A jaw crusher needs 120 toothed jaw plates a year, each under 1,300 kg, to break rock outdoors with up to 2,000 kN on one tooth, turn end for end when half worn, and hang from a lifting tool that locks behind. From the centre of the jaw's flat seat (x across, y along, z outward), the seat reaches x = ±502 and y = ±680 mm with the jaw's corners rising outside it; a ledge and a wedge bear on faces leaning inward 30 degrees from z, from y = ±700 mm at z = 36 up to z = 58 mm; and two keys, 60 mm square and 20 mm high, stand at y = ±150 mm. Cheek plates stand at x = ±517 mm, the facing plate's crests to mesh with lie at x = ±65 mm and every 130 mm beyond, and z may not pass 160 mm.

The load can land on a single tooth, so the plate is one sand casting in 42CrMo4, hardened for strength. Seven crests at 130 mm pitch face the opposite valleys. Their 45° flanks make teeth 51 mm high; at 50° the plate would have to be thicker to keep its valleys off the bevels where the face falls at each end. Lower part teeth fill the sides without a sharp edge.

Both ends are alike, so the plate can be turned. The rim tapers below the bevels to clear the jaw's corners.

Twenty-four drafted pockets, 35 mm deep, save about 95 kg and leave at least 50 mm of web under the valleys. The middle of the back stays solid to seat the riser. Four cored 50 mm holes open into the corner pockets, where the lifting tool locks.

A 60.5 mm slot on the centre line takes both keys with 0.25 mm a side and runs out into a pocket at each end for the milling cutter.

CAD program (FreeCAD, mm):

```python
"""Jaw plate."""

import FreeCAD as App
import Part
from FreeCAD import Vector
from math import cos, pi, radians, sin, tan

LENGTH, WIDTH, THICKNESS = 1400, 1020, 145
DRAFT, CORNER_R, EDGE_R = 2, 10, 4
TEETH, PITCH, FLANK_ANGLE = 7, 130, 45
CREST_R, VALLEY_R = 15, 18
EDGE_TOOTH_DROP = 30  # the part tooth along each side stands this much lower
RAMP_LENGTH, RAMP_ANGLE, RAMP_R = 185, 10, 400  # the face falls toward both ends
HOLE_D, HOLE_SPAN_X, HOLE_SPAN_Y = 50, 5 * PITCH, 980
TOE_Z, HEEL_SETBACK, SIDE_SETBACK = 36, 20, 8  # below the toe the rim draws in, clear of the jaw's corners
WEDGE_HEIGHT, WEDGE_ANGLE = 22, 30  # open bevel below the valleys at each end, for the jaw's ledge or wedge
WEDGE_REACH, SHOULDER_Z = WEDGE_HEIGHT * tan(radians(WEDGE_ANGLE)), TOE_Z + WEDGE_HEIGHT
POCKET_COLUMNS, POCKET_ROWS = 5, 6  # the corner ones lie behind the holes, for the lifting tool to lock in
POCKET_PITCH_X, POCKET_PITCH_Y = HOLE_SPAN_X / (POCKET_COLUMNS - 1), HOLE_SPAN_Y / (POCKET_ROWS - 1)
POCKET_W, POCKET_L, POCKET_DEPTH, POCKET_R = 105, 135, 35, 18  # at the floor
POCKET_DRAFT, POCKET_FILLET = 8, 12
RISER_PAD_D = 440  # the middle of the back stays solid
KEYWAY_W, KEYWAY_DEPTH = 60.5, 25  # for two keys 60 x 60 x 20, 300 apart about the middle of the jaw
KEYWAY_L, KEYWAY_R, KEYWAY_LEAD = 3 * POCKET_PITCH_Y, 3, 4  # it runs out into a pocket at each end


def rounded(corners, closed=True):
    """Wire through (point, radius) corners; a radius of 0 leaves the corner sharp."""
    count = len(corners)
    bends = []
    for i, (point, radius) in enumerate(corners):
        if not radius:
            bends.append((point, point, point))
            continue
        back = (corners[i - 1][0] - point).normalize()
        ahead = (corners[(i + 1) % count][0] - point).normalize()
        half = back.getAngle(ahead) / 2
        reach = radius / tan(half)
        middle = point + (back + ahead).normalize() * (radius / sin(half) - radius)
        bends.append((point + back * reach, middle, point + ahead * reach))
    edges = []
    for i, (start, middle, end) in enumerate(bends):
        if corners[i][1]:
            edges.append(Part.Arc(start, middle, end).toShape())
        if closed or i < count - 1:
            edges.append(Part.LineSegment(end, bends[(i + 1) % count][0]).toShape())
    return Part.Wire(edges)


def tooth_gaps():
    """Section of the room above the teeth, with the crests on y = 0."""
    slope = tan(radians(FLANK_ANGLE))
    apex = CREST_R / cos(radians(FLANK_ANGLE)) - CREST_R
    land = (TEETH + 1) * PITCH / 2 - (apex + EDGE_TOOTH_DROP) / slope
    wave = [(i * PITCH / 2, apex - i % 2 * slope * PITCH / 2, VALLEY_R if i % 2 else CREST_R)
            for i in range(-TEETH, TEETH + 1)]
    side = [(land, -EDGE_TOOTH_DROP, CREST_R), (WIDTH, -EDGE_TOOTH_DROP, 0), (WIDTH, PITCH, 0)]
    corners = [*wave, *side, *[(-x, y, radius) for x, y, radius in reversed(side)]]
    return rounded([(Vector(x, y, 0), radius) for x, y, radius in corners])


def mirrored(*half):
    """Corners of a symmetric section, from those of its right half."""
    return [*half, *[(-across, z) for across, z in reversed(half)]]


def keyway_section(stock=0):
    """Section (x, z) of the keyway: parallel flanks, and a lead-in that runs out through any stock on the back."""
    half = KEYWAY_W / 2
    corners = mirrored((half + KEYWAY_LEAD + stock, -stock), (half, KEYWAY_LEAD), (half, KEYWAY_DEPTH))
    return Part.Face(rounded([(Vector(x, 0, z), KEYWAY_R if z == KEYWAY_DEPTH else 0) for x, z in corners]))


def back_pockets():
    """The drafted pockets between the seating ribs, running out through the back."""
    sections = []
    for z in (POCKET_DEPTH, -POCKET_DEPTH):
        spread = (POCKET_DEPTH - z) * tan(radians(POCKET_DRAFT))
        x, y = POCKET_W / 2 + spread, POCKET_L / 2 + spread
        corners = [(x, y), (-x, y), (-x, -y), (x, -y)]
        sections.append(rounded([(Vector(a, b, z), POCKET_R + spread) for a, b in corners]))
    pocket = Part.makeLoft(sections, True, True)
    floor_edges = [e for e in pocket.Edges if e.CenterOfMass.z > POCKET_DEPTH - 0.01]
    pocket = pocket.makeFillet(POCKET_FILLET, floor_edges)
    grid = [Vector((i - (POCKET_COLUMNS - 1) / 2) * POCKET_PITCH_X, (j - (POCKET_ROWS - 1) / 2) * POCKET_PITCH_Y, 0)
            for i in range(POCKET_COLUMNS) for j in range(POCKET_ROWS)]
    return [pocket.translated(place) for place in grid if place.Length > RISER_PAD_D / 2]


def casting():
    """The plate without its keyway."""
    gaps, pockets = tooth_gaps(), back_pockets()
    side, toe, shoulder = WIDTH / 2, LENGTH / 2, LENGTH / 2 - WEDGE_REACH
    lean = THICKNESS * tan(radians(DRAFT))
    knee, run = toe - RAMP_LENGTH, 2 * RAMP_LENGTH
    low = THICKNESS - run * tan(radians(RAMP_ANGLE))

    # Slab, drafted from the toes, and seated right out to the tooth ends
    long_section = mirrored((toe - HEEL_SETBACK, 0), (toe, TOE_Z), (shoulder, SHOULDER_Z),
                            (shoulder - lean, SHOULDER_Z + THICKNESS))
    cross_section = mirrored((side - SIDE_SETBACK, 0), (side, TOE_Z), (side - lean, TOE_Z + THICKNESS))
    long_wire = Part.makePolygon([Vector(-WIDTH, y, z) for y, z in long_section + long_section[:1]])
    cross_wire = Part.makePolygon([Vector(x, -LENGTH, z) for x, z in cross_section + cross_section[:1]])
    plate = Part.Face(long_wire).extrude(Vector(2 * WIDTH, 0, 0))
    plate = plate.common(Part.Face(cross_wire).extrude(Vector(0, 2 * LENGTH, 0)))
    plate = plate.makeFillet(CORNER_R, [e for e in plate.Edges if e.BoundBox.ZLength > 1])

    # Teeth along the crowned face, rounded all round the rim
    start = Vector(0, -knee - run, low)
    path = rounded([(start, 0), (Vector(0, -knee, THICKNESS), RAMP_R), (Vector(0, knee, THICKNESS), RAMP_R),
                    (Vector(0, knee + run, low), 0)], closed=False)
    gaps.Placement = App.Placement(start, App.Rotation(Vector(1, 0, 0), 90 + RAMP_ANGLE))
    plate = plate.cut(path.makePipeShell([gaps], True, False))
    walls, teeth = [], []
    for face in plate.Faces:
        u0, u1, v0, v1 = face.ParameterRange
        steep = face.normalAt((u0 + u1) / 2, (v0 + v1) / 2).z < cos(radians(FLANK_ANGLE + RAMP_ANGLE))
        (walls if steep else teeth).append(face)
    tooth_edges = [e for face in teeth for e in face.Edges]
    rim = [e for face in walls for e in face.Edges if any(e.isSame(other) for other in tooth_edges)]
    plate = plate.makeFillet(EDGE_R, rim)

    # Pockets in the back
    plate = plate.cut(pockets)

    # Lifting holes in the second valley from each side, rounded where the tool or chain bears
    plate = plate.cut([Part.makeCylinder(HOLE_D / 2, THICKNESS, Vector(x, y, 0))
                       for x in (-HOLE_SPAN_X / 2, HOLE_SPAN_X / 2) for y in (-HOLE_SPAN_Y / 2, HOLE_SPAN_Y / 2)])
    mouths = [e for e in plate.Edges
              if abs(e.Length - pi * HOLE_D) < 0.01 and abs(e.CenterOfMass.z - POCKET_DEPTH) < 0.01]
    return plate.makeFillet(EDGE_R, mouths)


blank, keyway = casting(), keyway_section()
# Keyway on the centre line, which leaves the sides free to spread
keyway.translate(Vector(0, -KEYWAY_L / 2, 0))
plate = blank.cut(keyway.extrude(Vector(0, KEYWAY_L, 0)))

result = plate
Part.show(result)
```
